Switchgear weighing 1.5 kg clips to a 35 mm top-hat rail, 302 mm long, inside the housing of a lifter. The rail must stand upright with its centre 105 mm above the steel floor. It is held by two M4 screws 250 mm apart, put in from the front. The floor offers two M6 threads 220 mm apart, 24 mm in front of the rail's back and centred on the rail. A fan and hoses limit the width to 320 mm. The metal behind the rail must be earthed through the rail's earth clamps. The lifter is jolted in use. 200 a year.

The earth path settles the material. A painted bracket would be insulated from the rail, so I use bare galvanised sheet, which conducts and resists rust with no further finish.

One fold is enough: an upright 306 mm wide and 165 mm high, with a 36 mm foot turned forward under the switchgear. The foot points that way because the floor's threads lie in front of the rail, and its 6.6 mm holes are reached from above before the devices are clipped on. The upright backs the rail over its full length.

At 2 mm thick the sheet is laser-cut and folded without tooling. It would give an M4 screw less than three turns of thread, so the rail's two holes are 5.4 mm, for clinch nuts pressed in from behind. The rail can then be fitted from the front with one hand.

The part in CadQuery (millimetres):

```python
"""Mounting plate."""

import cadquery as cq

SIDES = (-1, 1)
CLEAR = {3: 3.4, 4: 4.5, 6: 6.6, 8: 9, 10: 11}
CLINCH_HOLE = 5.4
FLOOR_Z = 345
BOARD_W = 306
BOARD_H = 165
BOARD_T = 2
BOARD_FOOT = 36
BOARD_SCREW = (110, 24)
RAIL_Z = 450
RAIL_SCREW_X = 125


part = (
    cq.Workplane("YZ")
    .polyline([
        (-BOARD_T, BOARD_H),
        (-BOARD_T, 0),
        (BOARD_FOOT, 0),
        (BOARD_FOOT, BOARD_T),
        (0, BOARD_T),
        (0, BOARD_H),
    ])
    .close()
    .extrude(BOARD_W / 2, both=True)
    .edges(cq.selectors.NearestToPointSelector((0, -BOARD_T, 0)))
    .fillet(2 * BOARD_T)
    .edges(cq.selectors.NearestToPointSelector((0, 0, BOARD_T)))
    .fillet(BOARD_T)
)

foot_holes = (
    cq.Workplane("XY")
    .pushPoints([(s * BOARD_SCREW[0], BOARD_SCREW[1]) for s in SIDES])
    .circle(CLEAR[6] / 2)
    .extrude(BOARD_T)
)
rail_holes = (
    cq.Workplane("XZ")
    .pushPoints([(s * RAIL_SCREW_X, RAIL_Z - FLOOR_Z) for s in SIDES])
    .circle(CLINCH_HOLE / 2)
    .extrude(BOARD_T)
)

result = part.cut(foot_holes).cut(rail_holes)
```
